Hold down the outer ring of a pivot bearing, 1,200 times a year. The bearing carries one side of a table. When the load sits off centre, the opposite bearing is pulled upward with up to 86 N, and any lift would spoil the alignment.

Datum: the ring's upper face and the pivot axis. The ring's face runs from 16.5 to 21 mm diameter and stands 0.1 mm above the block round it. That block is 34 mm square and has four M2 threads on a 24 mm square. A neck 14 mm in diameter turns in the middle, together with the inner ring. From 2 mm above the datum it widens to a head 21 mm square. The table's recess over the screws has its ceiling at 4.5 mm. Clean, dry air.

The head above leaves only 2 mm, so the plate is 1.5 mm thick and passes under it with 0.5 mm to spare. The M2 cap heads, 2 mm high, then reach 3.5 mm and stay 1 mm below the ceiling.

Its hole is 17.5 mm. That leaves 1.75 mm of bearing width on the outer ring all round, and 1.75 mm of air round the turning neck.

Because the ring stands 0.1 mm proud, the plate touches it first, and the four corner screws draw the plate down like a stiff spring. It must therefore be flat and springy, and it must not rust at its bare cut edges: stainless 304, laser cut, needs no coating and no tool.

The outline is 29 mm square with 2.5 mm corners, which leaves 2.5 mm from each screw's centre to the edge. The 2.2 mm holes are plain clearance.

The part in OpenSCAD (millimetres):

```openscad
// Clamp plate.

$fn = 96;

M2_CLEAR = 2.2;
PIVOT_SHOULDER = 17.5;
CLAMP_W = 29;
CLAMP_T = 1.5;
CLAMP_R = 2.5;
CLAMP_PITCH = 24;

// The four corners of a rectangle about the origin.
function grid(x, y) =
    [for (c = [[1, 1], [-1, 1], [-1, -1], [1, -1]]) [c[0] * x / 2, c[1] * y / 2]];

module clamp() {
    linear_extrude(CLAMP_T)
        difference() {
            offset(r = CLAMP_R)
                square(CLAMP_W - 2 * CLAMP_R, center = true);
            circle(d = PIVOT_SHOULDER);
            for (p = grid(CLAMP_PITCH, CLAMP_PITCH))
                translate(p)
                    circle(d = M2_CLEAR);
        }
}

clamp();
```
